A motor beside a table drives its ball screw by belt. This piece joins the two and houses the belt. Datum: the screw's axis on the end block's face; x outward, y across, z up.

- End block: pilot bore 29 x 1.5 deep; M4 threads 8.5 deep at (y ±23, z ±8).
- Motor plate: lies on the plane x 0, centred at y -97.5; M4 threads on 38 x 23. It must slide 1.5 mm toward the screw and 0.5 mm away.
- Belt: 9 wide, middle at x 10.5, on 30.6 mm pitch circles.
- Screw pulley: 35 mm flanges, x 4.3 to 16.7. Locknut: 19 mm, to x 5.5.
- Motor pulley: 29.8 mm, enters through the plate with the motor.
- Guard: slips over from behind, inside 153 x 38, corners 5 mm, centred at y -49.5; M4 screws in its ends at x 6, z +9 (motor end) and z 0.
- Load: belt pull 94 N, motor 1.5 kg.
- 500 yearly.

The belt pulls motor and screw together, so the piece between them should be stiff along that line. I make it a tray 18 mm deep with the belt sunk into its back. Its 3 mm floor clears the pulley's flange by 1.3 mm. A solid rib stays between the two belt runs, with a 2 mm rim outside each.

The tray is milled from 6061-T6 flat bar. Cutting the belt's room from the back and then spigot, openings and slots in one set-up keeps the motor's slots true to the screw. A casting would still need those cuts.

A 28.95 mm spigot centres it on the end block. Four M4 screws pass through the full 18 mm beside the pulley's channel. The plate's four holes are slots with 2 mm of travel, and the opening for the motor pulley is 33 x 31 mm, so the pulley still passes wherever the plate is set. The outside is 152.8 x 37.8 mm, 0.1 mm clear of the guard all round.

The part in build123d (millimetres):

```python
"""Belt housing. The tray that joins drive block and motor plate, with the belt sunk into its back; the origin is on the screw, on the drive block's face."""

from build123d import *

CLEARANCE = {3: 3.4, 4: 4.5}
RING_EDGE = 0.3
PILOT_D, PILOT_DEPTH = 29, 1.5
MOUNT_SCREWS = (46, 16)
PLATE_SCREWS = (38, 23)  # M4
BELT_PITCH = 3
BELT_TEETH = 97
PULLEY_TEETH = 32
CENTRES = (BELT_TEETH - PULLEY_TEETH) * BELT_PITCH / 2
PULLEY_FLANGE_D = 35
GUARD_FAR = 30
GUARD_NEAR = -129
GUARD_H = 43
GUARD_L, GUARD_Y = GUARD_FAR - GUARD_NEAR, (GUARD_FAR + GUARD_NEAR) / 2
GUARD_END_WALL = 3
GUARD_WALL = 2.5
GUARD_INNER_R = 5
GUARD_SCREW_X = 6
GUARD_SCREWS = [(-1, 9), (1, 0)]  # side, height
HOUSING_T, HOUSING_FLOOR, HOUSING_RIM, HOUSING_PLAY = 18, 3, 2, 0.1
HOUSING_L = GUARD_L - 2 * GUARD_END_WALL - 2 * HOUSING_PLAY
HOUSING_H = GUARD_H - 2 * GUARD_WALL - 2 * HOUSING_PLAY
SPIGOT_D, SPIGOT_H = PILOT_D - 0.05, PILOT_DEPTH - 0.2
HUB_ROOM = 22  # round the locknut
TAKE_UP, SLACK = 0.5, 1.5  # travel of the motor plate in its slots, outward and inward
TENSION = TAKE_UP + SLACK
BAY_Y = (SLACK - TAKE_UP) / 2 - CENTRES  # the middle of that travel
OPENING_D = 31  # the motor's pulley passes through it
BAY_L, BAY_H, BAY_R = 48.5, HOUSING_H - 2 * HOUSING_RIM, 4  # round the motor's pulley and the plate screws' heads
CHANNEL_W = PULLEY_FLANGE_D + 2  # across the housing, for the screw's pulley
RACE_W = 5  # a groove for each run of the belt
RACE_Z = (BAY_H - RACE_W) / 2
END_WALLS = {-1: BAY_Y - GUARD_Y + (HOUSING_L - BAY_L) / 2, 1: GUARD_Y + (HOUSING_L - CHANNEL_W) / 2}  # tapped through for the guard's screws
LOW = (Align.CENTER, Align.CENTER, Align.MIN)
HIGH = (Align.CENTER, Align.CENTER, Align.MAX)
IDLE_WAY = (-1, 0, 0)


def four(size, centre=(0, 0)):
    """The corners of a rectangle."""
    return [(centre[0] + u * size[0] / 2, centre[1] + v * size[1] / 2) for u in (-1, 1) for v in (-1, 1)]


def facing(way, points):
    """Places on a face that looks that way."""
    return Locations(*[Plane(origin=point, z_dir=way).location for point in points])


def on_end(way, x, points):
    return facing(way, [(x, y, z) for y, z in points])


def bore(d, depth, lead_in=0):
    Cylinder(d / 2, depth, align=HIGH, mode=Mode.SUBTRACT)
    if lead_in:
        Cone(d / 2, d / 2 + lead_in, lead_in, align=HIGH, mode=Mode.SUBTRACT)


with BuildPart() as housing:
    with BuildSketch(Plane.YZ):
        with Locations((GUARD_Y, 0)):
            RectangleRounded(HOUSING_L, HOUSING_H, GUARD_INNER_R)
    extrude(amount=HOUSING_T)
    with on_end(IDLE_WAY, 0, [(0, 0)]):
        Cylinder(SPIGOT_D / 2, SPIGOT_H, align=LOW)
    chamfer(housing.edges().sort_by(Axis.X)[0], RING_EDGE)
    with BuildSketch(Plane.YZ.offset(HOUSING_T)):  # room for pulleys and belt; two rims and the rib between the runs stay
        Rectangle(CHANNEL_W, HOUSING_H)
        with Locations((BAY_Y, 0)):
            RectangleRounded(BAY_L, BAY_H, BAY_R)
        with Locations((BAY_Y / 2, -RACE_Z), (BAY_Y / 2, RACE_Z)):
            Rectangle(-BAY_Y, RACE_W)
    extrude(amount=HOUSING_FLOOR - HOUSING_T, mode=Mode.SUBTRACT)
    with BuildSketch(Plane.YZ.offset(HOUSING_T)):
        Circle(HUB_ROOM / 2)
        with Locations(*four(MOUNT_SCREWS)):
            Circle(CLEARANCE[4] / 2)
        with Locations((BAY_Y, 0)):
            SlotCenterToCenter(TENSION, OPENING_D)
        with Locations(*four(PLATE_SCREWS, (BAY_Y, 0))):  # slots to tension the belt
            SlotCenterToCenter(TENSION, CLEARANCE[4])
    extrude(amount=-HOUSING_T - SPIGOT_H, mode=Mode.SUBTRACT)
    for side, z in GUARD_SCREWS:
        with facing((0, side, 0), [(GUARD_SCREW_X, GUARD_Y + side * HOUSING_L / 2, z)]):
            bore(4, END_WALLS[side])

result = housing.part
```
